Housing of a two-jaw air gripper; 1,000 a year. Millimetres, from the front face and the cylinder axis.
- Two jaws, 9.53 thick, 12.45 above and below the axis, swing on 6.35 pins at 7.62 back, 22.86 either side. Near the axis their arms reach 23.1 back.
- A 32 piston works between 36 and 56.9 at 7 bar. Its 10 rod needs a 10x16x8 bush and a 10x14x3 lip seal.
- A rear plug, stepped 33.12 and 34.92, seats at 63.25 under a 35x1.5 circlip.
- A 5 cross pin travels from 9.2 to 17. Its guide (flange 21x28x3, boss 10x19.5, M3 screws 9 either side) enters from below at 13.1.
- Two 1/8 NPT fittings on one side.
- Flat host plate on the underside, or a bracket on top behind the pivot pins. Each has the same pattern, centred 44.7 back: 1/4-20 screws on one diagonal of a 38.1 square, 3/16 in dowels on the other, 21.5 by 42.2 apart.
- Under 0.6 kg, within 70x70.

The weight limit calls for aluminium: this block is about 0.46 kg in 6061-T6 and would be 1.3 kg in steel. It is milled from square bar to 58.4 mm across, and hard anodised.

Two slots, 9.65 high and 18.5 deep, run straight across the front and leave a 15.2 mm web that steadies the pivot pins. Only near the axis are they relieved to 23.5, for the arms.

The whole bore is cut from the rear, so cylinder, bush seat and seal seat share an axis. It opens from 32 to 33.2 to 35 with ramps, so that O-rings slide past the air drilling and the circlip groove uncut.

The pivot holes are 6.33 in the top cheek and 6.37 elsewhere, so a pin is tight over its last 12 mm only. The cross pin's way through the web is 8 wide and never touches it. The ports end flat, because a drill point would almost reach the plug's seat.

CAD program (build123d, mm):

```python
"""Body."""

import math
from build123d import *

INCH = 25.4
LEAD_IN = 0.4  # chamfer at the mouth of a fit
EDGE_BREAK, FINE_BREAK = 0.3, 0.2
SEAL_RAMP = math.tan(math.radians(30))  # slope of the lead-ins for the O-rings
DRILL_POINT = 140
BODY_L = 2.75 * INCH
BODY_W = 2.3 * INCH  # square in section
HALF_W = BODY_W / 2
WEB = 0.6 * INCH  # between the two jaw slots
JAW_SLOT = 0.38 * INCH
JAW_SLOT_DEPTH = 18.5
CHEEK = HALF_W - WEB / 2 - JAW_SLOT
JAW_Z = (WEB + JAW_SLOT) / 2  # each jaw's middle plane, from the axis
RELIEF_L, RELIEF_DEPTH = 30, 23.5  # room for the arm's eye in each slot's floor
PIVOT_X, PIVOT_Y = 0.3 * INCH, 0.9 * INCH
PIVOT_D = INCH / 4
PIVOT_PRESS_D, PIVOT_SLIP_D = PIVOT_D - 0.02, PIVOT_D + 0.02  # tight in the top cheek alone, free in the web and the lower cheek
MOUNT_X, MOUNT_SQUARE = 44.7, 1.5 * INCH
MOUNT_D = INCH / 4
MOUNT_DRILL = 5.1
MOUNT_SINK = 6.5
MOUNT_DEPTH, MOUNT_DRILL_DEPTH = 10, 13
DOWEL_D, DOWEL_DX, DOWEL_DY = 3 / 16 * INCH, 21.5, 42.2
DOWEL_DRILL, DOWEL_DEPTH, DOWEL_DRILL_DEPTH = 4.6, 8, 9
DOWEL_SINK = 5.1
PORT_X, PORT_SPACING = 37.4, 7 / 8 * INCH
PORT_TAPER = 16
PORT_SINK = 12.2
PORT_GAUGE_D, PORT_HAND_TIGHT = 10.24, 4.1  # major diameter in the gauge plane, at the countersink's foot, and the length L1
PORT_D = PORT_GAUGE_D - PORT_HAND_TIGHT / 2 / PORT_TAPER  # the 1:16 thread is drawn plain, at its size midway along L1
PORT_DRILL, PORT_DEPTH, PORT_DRILL_DEPTH = 11 / 32 * INCH, 9.4, 10.85  # a fitting is wrench-tight 7.9 deep; flat floor
ORIFICE_D, ORIFICE_SHIFT = 2, 2  # the rear drilling lies so far ahead of its port's axis
CAM_X = 7.4
CLOSED, OPEN = -5, 15


def drive_pin_x(swing):
    """Where the drive pin stands on the axis when the jaws have swung so far."""
    turn = math.radians(swing)
    return PIVOT_X + (CAM_X - PIVOT_Y * math.sin(turn)) / math.cos(turn)


STROKE = drive_pin_x(CLOSED) - drive_pin_x(OPEN)
GUIDE_W = 5.1
GUIDE_OVERRUN = 0.8
GUIDE_X, GUIDE_RUN = drive_pin_x(OPEN) + STROKE / 2, STROKE + 2 * GUIDE_OVERRUN
GUIDE_BOSS_W = 10
GUIDE_PLAY = 0.1
GUIDE_LEAD = 0.6
FLANGE_L, FLANGE_W, FLANGE_T, FLANGE_R = 21, 28, 3, 5
FLANGE_GAP, GUIDE_SUNK = 0.2, 0.2  # room round the flange, and how far it lies inside the mounting face
PIN_WAY_W, PIN_WAY_L = 8, GUIDE_RUN + GUIDE_W  # the drive pin passes through the web without touching
GUIDE_SCREW_D = 3
GUIDE_SCREW_Y = 9
GUIDE_SCREW_CLEAR = 3.4
GUIDE_DRILL, GUIDE_THREAD_DEPTH, GUIDE_DRILL_DEPTH = 2.5, 6, 7  # from the floor of the flange's pocket
BORE_D, FLOOR_X, BORE_END_X = 32, 36, 55.2
ROD_WAY_D = 10.1
ROD_BUSH_OD, ROD_BUSH_L, ROD_BUSH_SUNK = 16, 8, 0.2  # ISO 2795 sintered bush 10 x 16 x 8
ROD_SEAL_OD = 14
ROD_SEAL_ROOM = 3.3
ROD_BUSH_X = FLOOR_X - ROD_BUSH_SUNK - ROD_BUSH_L
ROD_SEAL_X = ROD_BUSH_X - ROD_SEAL_ROOM
PLUG_SEAT_D, SEAT_MOUTH_D, RING_BORE_D, RING_MOUTH_D = 33.2, 34, 35, 36
RING_GROOVE_D = 37
RING_GROOVE_W = 1.6
RING_LAND = 3
PLUG_FLANGE = 2
RING_X = BODY_L - RING_LAND - RING_GROOVE_W
SHOULDER_X = RING_X - PLUG_FLANGE
PIVOTS = [(PIVOT_X, side * PIVOT_Y) for side in (-1, 1)]
MOUNTS = [(MOUNT_X + side * MOUNT_SQUARE / 2, -side * MOUNT_SQUARE / 2) for side in (-1, 1)]
DOWELS = [(MOUNT_X + side * DOWEL_DX / 2, side * DOWEL_DY / 2) for side in (-1, 1)]
MOUNT_FACES = [Location((0, 0, HALF_W)), Location((0, 0, -HALF_W), (180, 0, 0))]  # the top, and the underside
PORTS = [PORT_X, PORT_X + PORT_SPACING]
ORIFICES = [PORTS[0], PORTS[1] - ORIFICE_SHIFT]
GUIDE_SCREWS = [(0, side * GUIDE_SCREW_Y) for side in (-1, 1)]


def point_length(d):
    """Length of a drill's cone."""
    return d / 2 / math.tan(math.radians(DRILL_POINT / 2))


def ramp_length(d, mouth):
    """Length of a seal's lead-in that opens from d to mouth."""
    return (mouth - d) / 2 / SEAL_RAMP


def blind_hole(d, depth, drill, drill_depth, sink, flat=False):
    """A countersunk hole, tapped or reamed to depth, that ends flat or in its drill's point. It runs down from z = 0."""
    with BuildPart(mode=Mode.PRIVATE) as hole:
        with BuildSketch(Plane.XZ):
            Polygon((0, 0), (0, -drill_depth - (0 if flat else point_length(drill))), (drill / 2, -drill_depth), (drill / 2, -depth),
                    (d / 2, -depth), (d / 2, (d - sink) / 2), (sink / 2, 0), align=None)
        revolve(axis=Axis.Z)
    return hole.part


mount_hole = blind_hole(MOUNT_D, MOUNT_DEPTH, MOUNT_DRILL, MOUNT_DRILL_DEPTH, MOUNT_SINK)
dowel_hole = blind_hole(DOWEL_D, DOWEL_DEPTH, DOWEL_DRILL, DOWEL_DRILL_DEPTH, DOWEL_SINK)
guide_hole = blind_hole(GUIDE_SCREW_D, GUIDE_THREAD_DEPTH, GUIDE_DRILL, GUIDE_DRILL_DEPTH, GUIDE_SCREW_CLEAR)
port = blind_hole(PORT_D, PORT_DEPTH, PORT_DRILL, PORT_DRILL_DEPTH, PORT_SINK, flat=True)
way, bush, seal = ROD_WAY_D / 2, ROD_BUSH_OD / 2, ROD_SEAL_OD / 2
bore, seat, ring, groove = BORE_D / 2, PLUG_SEAT_D / 2, RING_BORE_D / 2, RING_GROOVE_D / 2
with BuildPart() as body:
    Box(BODY_L, BODY_W, BODY_W, align=(Align.MIN, Align.CENTER, Align.CENTER))
    chamfer(body.edges(), FINE_BREAK)

    # the stepped bore, from the rear: ring groove, plug seat, cylinder, bush seat, seal groove, rod way
    with BuildSketch():
        Polygon((0, 0), (BODY_L, 0), (BODY_L, RING_MOUTH_D / 2), (BODY_L - ramp_length(RING_BORE_D, RING_MOUTH_D), ring),
                (RING_X + RING_GROOVE_W, ring), (RING_X + RING_GROOVE_W, groove), (RING_X, groove), (RING_X, ring), (SHOULDER_X, ring),
                (SHOULDER_X, SEAT_MOUTH_D / 2), (SHOULDER_X - ramp_length(PLUG_SEAT_D, SEAT_MOUTH_D), seat),
                (BORE_END_X + ramp_length(BORE_D, PLUG_SEAT_D), seat), (BORE_END_X, bore), (FLOOR_X, bore),
                (FLOOR_X, bush + LEAD_IN), (FLOOR_X - LEAD_IN, bush), (ROD_BUSH_X, bush),
                (ROD_BUSH_X, seal + EDGE_BREAK), (ROD_BUSH_X - EDGE_BREAK, seal), (ROD_SEAL_X, seal),
                (ROD_SEAL_X, way), (LEAD_IN, way), (0, way + LEAD_IN), align=None)
    revolve(axis=Axis.X, mode=Mode.SUBTRACT)

    # two jaw slots, each with broken lips and a relief in its floor
    with BuildSketch(Plane.YZ):
        with Locations((0, JAW_Z), (0, -JAW_Z)):
            Rectangle(BODY_W, JAW_SLOT)
    extrude(amount=JAW_SLOT_DEPTH, mode=Mode.SUBTRACT)
    with BuildSketch(Plane.XZ):
        with Locations((0, JAW_Z), (0, -JAW_Z)):
            RegularPolygon(JAW_SLOT / 2 + EDGE_BREAK, 4)
    extrude(amount=HALF_W, both=True, mode=Mode.SUBTRACT)
    with BuildSketch(Plane.YZ):
        with Locations((0, JAW_Z), (0, -JAW_Z)):
            SlotOverall(RELIEF_L, JAW_SLOT)
    extrude(amount=RELIEF_DEPTH, mode=Mode.SUBTRACT)

    # from the underside: the pin guide's pocket, seat and threads, and the drive pin's way through the web
    pocket = Plane(origin=(GUIDE_X, 0, FLANGE_T + GUIDE_SUNK - HALF_W), x_dir=(1, 0, 0), z_dir=(0, 0, 1))
    with BuildSketch(pocket):
        RectangleRounded(FLANGE_L + 2 * FLANGE_GAP, FLANGE_W + 2 * FLANGE_GAP, FLANGE_R + FLANGE_GAP)
    extrude(amount=-FLANGE_T - GUIDE_SUNK, mode=Mode.SUBTRACT)
    with BuildSketch(pocket):
        SlotCenterToCenter(GUIDE_RUN, GUIDE_BOSS_W + GUIDE_PLAY)
    extrude(amount=CHEEK - FLANGE_T, mode=Mode.SUBTRACT)
    chamfer(body.faces().filter_by(Plane.XY).sort_by(Axis.Z)[1].inner_wires()[0].edges(), GUIDE_LEAD)
    with Locations(*[pocket.location * Location((x, y, 0), (180, 0, 0)) for x, y in GUIDE_SCREWS]):
        add(guide_hole, mode=Mode.SUBTRACT)
    with BuildSketch():
        with Locations((GUIDE_X, 0)):
            SlotOverall(PIN_WAY_L, PIN_WAY_W)
    extrude(amount=JAW_Z, both=True, mode=Mode.SUBTRACT)

    # pivot holes, with the lead-in on the underside
    with Locations(*[Location((x, y, -HALF_W), (180, 0, 0)) for x, y in PIVOTS]):
        Hole(PIVOT_PRESS_D / 2)
        CounterSinkHole(PIVOT_SLIP_D / 2, PIVOT_D / 2 + LEAD_IN, HALF_W + JAW_Z, counter_sink_angle=90)

    with Locations(*MOUNT_FACES):
        with Locations(*MOUNTS):
            add(mount_hole, mode=Mode.SUBTRACT)
        with Locations(*DOWELS):
            add(dowel_hole, mode=Mode.SUBTRACT)
    with Locations(*[Location((x, -HALF_W, 0), (90, 0, 0)) for x in PORTS]):
        add(port, mode=Mode.SUBTRACT)
    with Locations(*[Location((x, -HALF_W, 0), (90, 0, 0)) for x in ORIFICES]):
        Hole(ORIFICE_D / 2, HALF_W)

result = body.part
```
